- Carries a bought worm between two bearings and joins it to a motor's coupling. Two a year.
- Datum: distances along the shaft from the drive axle, mm.
- Rear bearing, 8 bore: 36 to 43, already in the housing when the shaft goes in.
- Worm, 8 bore: 43 to 85, with a 2.5 cross hole at 81. Its ends thrust on the bearings' inner rings.
- Front bearing, 8 bore: 85 to 92, fitted to the shaft on the bench.
- Rubber seal lip on 8 diameter at about 105.
- Coupling with an 8 mm D-bore, flat 3.5 from the axis, from 111. The motor's shaft begins at 125.
- Peak load: 1.5 N m of torque, 235 N sideways and 340 N of thrust at the worm's 7.8 mm pitch radius. Speed 3,800 rpm, in grease.

Every bore on this shaft is 8 mm, so it can be a plain bar with two fits instead of steps. From 36 to 85 it is 7.98 mm: the worm slides on from the rear, and the shaft slides into the bearing that waits in the housing. With 0.02 mm of play that bearing's inner ring would creep round the turning shaft and wear it, so retaining compound from 36 to 43 fixes the ring as the shaft goes in. From 85 on it is 8.009 mm and holds the front bearing by a press fit.

No shoulder is needed, because the worm itself thrusts on both bearings. A 2.5 mm cross hole at 81 pins the worm to the shaft.

The bearings' middles are 49 mm apart. The side force bends the shaft by 235 × 49 / 4 = 2.9 N m, and the thrust adds up to 1.3 N m. On 50 mm³ that is 84 MPa, modest for 42CrMo4. Turned and then ground, the shaft has the fits and a smooth track for the seal.

From 111 on, a flat 3.5 mm from the axis fits the coupling's D-bore. The shaft ends at 123, 2 mm short of the motor's shaft.

The model, in CadQuery:

```python
"""Worm shaft."""

import cadquery as cq

SLIP = 0.02
B608 = (8, 22, 7, 12.5)
WORM_PIN_D = 2.5
WORM_PIN_X = 81
WORM_REAR, WORM_FRONT = 43, 85  # the worm's shoulders
COUPLING_X = 111
COUPLING_L = 26
FLAT = 3.5

WORM_START, WORM_END, WORM_SEAT_D = WORM_REAR - B608[2], COUPLING_X + COUPLING_L / 2 - 1, B608[0] + 0.009  # m5


def worm_shaft_blank(slip=B608[0] - SLIP, seat=WORM_SEAT_D):
    return (
        cq.Workplane("XY", origin=(0, 0, WORM_START))
        .circle(slip / 2)
        .extrude(WORM_FRONT - WORM_START)
        .faces(">Z")
        .workplane()
        .circle(seat / 2)
        .extrude(WORM_END - WORM_FRONT)
        .faces("<Z or >Z")
        .edges()
        .chamfer(0.5)
    )


flat = cq.Workplane("XY", origin=(FLAT, 0, COUPLING_X)).box(
    10 - FLAT, 20, WORM_END - COUPLING_X, centered=(False, True, False)
)
pin_hole = (
    cq.Workplane("YZ")
    .center(0, WORM_PIN_X)
    .circle(WORM_PIN_D / 2)
    .extrude(B608[0], both=True)
)

result = worm_shaft_blank().cut(flat).cut(pin_hole)
```
